- Joins a bought vacuum cup to a square bar. Datum: the cup's centre.
- The bar is 40 high and runs straight across behind the centre.
- The cup's flat back is 156 across. It has M6 threads, 12 deep, on a 124 circle at 45, 90, 135, 225, 270 and 315 degrees from the bar's direction.
- Its air port is 36 from the centre, square to the bar; the fitting there has a 13 mm hexagon.
- The cup carries 150 N, in any direction.
- Eight of these hang at the end of a long boom, so grams matter; 1,600 a year.
- The cup must come off without disturbing the bar.

All six screws lie at least 43 above or below the bar's centreline, clear of its 20, so a flat plate can be welded to the bar and the cup unscrewed from behind at any time. S235, 4 mm thick, laser cut, is enough: half of 150 N acting some 30 beyond the bar's edge gives about 9 MPa across the waist.

The outline starts as a 150 disc, which leaves 13 outside the screw circle. I trim it to 118 wide and to 92 where it crosses the bar, as no screw sits there. That saves about 0.1 kg a plate, nearly 0.9 kg at the boom's end. Corners are rounded to 5.

The screw holes are 6.6. An 18 mm hole lets the fitting's hexagon, 15 over its corners, turn in the port and stays 7 clear of the bar. A plain 8 mm hole sits opposite. The plate is painted after welding.

CAD program (build123d, mm):

```python
"""Cup plate."""

import math
from collections import namedtuple
from build123d import *

Tube = namedtuple("Tube", "axis w h wall length")  # w lies along the next axis, h along the one after
CLEAR = {2: 2.4, 3: 3.4, 4: 4.5, 5: 5.5, 6: 6.6, 8: 9, 10: 11, 12: 13}
BAR = Tube("X", 40, 40, 2, 800)
DISC_D, DISC_W, DISC_WAIST, DISC_SHOULDER, DISC_T = 150, 118, 92, 38, 4
CUP_PCD = 124
CUP_PORT = 36
CUP_SCREWS = [(CUP_PCD / 2 * math.cos(math.radians(a)), CUP_PCD / 2 * math.sin(math.radians(a))) for a in (45, 90, 135, 225, 270, 315)]
PORT_CLEAR, DISC_HOLE = 18, 8

with BuildPart() as piece:
    with BuildSketch() as outline:
        Circle(DISC_D / 2)
        waist = [(DISC_W / 2, -DISC_D), (DISC_W / 2, -DISC_SHOULDER), (DISC_WAIST / 2, -BAR.h / 2), (DISC_WAIST / 2, BAR.h / 2), (DISC_W / 2, DISC_SHOULDER), (DISC_W / 2, DISC_D)]
        Polygon(*waist, *((-x, -y) for x, y in waist), align=None, mode=Mode.INTERSECT)
        fillet(outline.vertices(), 5)
        with Locations(*CUP_SCREWS):
            Circle(CLEAR[6] / 2, mode=Mode.SUBTRACT)
        with Locations((0, -CUP_PORT)):
            Circle(PORT_CLEAR / 2, mode=Mode.SUBTRACT)
        with Locations((0, CUP_PORT)):
            Circle(DISC_HOLE / 2, mode=Mode.SUBTRACT)
    extrude(amount=DISC_T)

result = piece.part
```
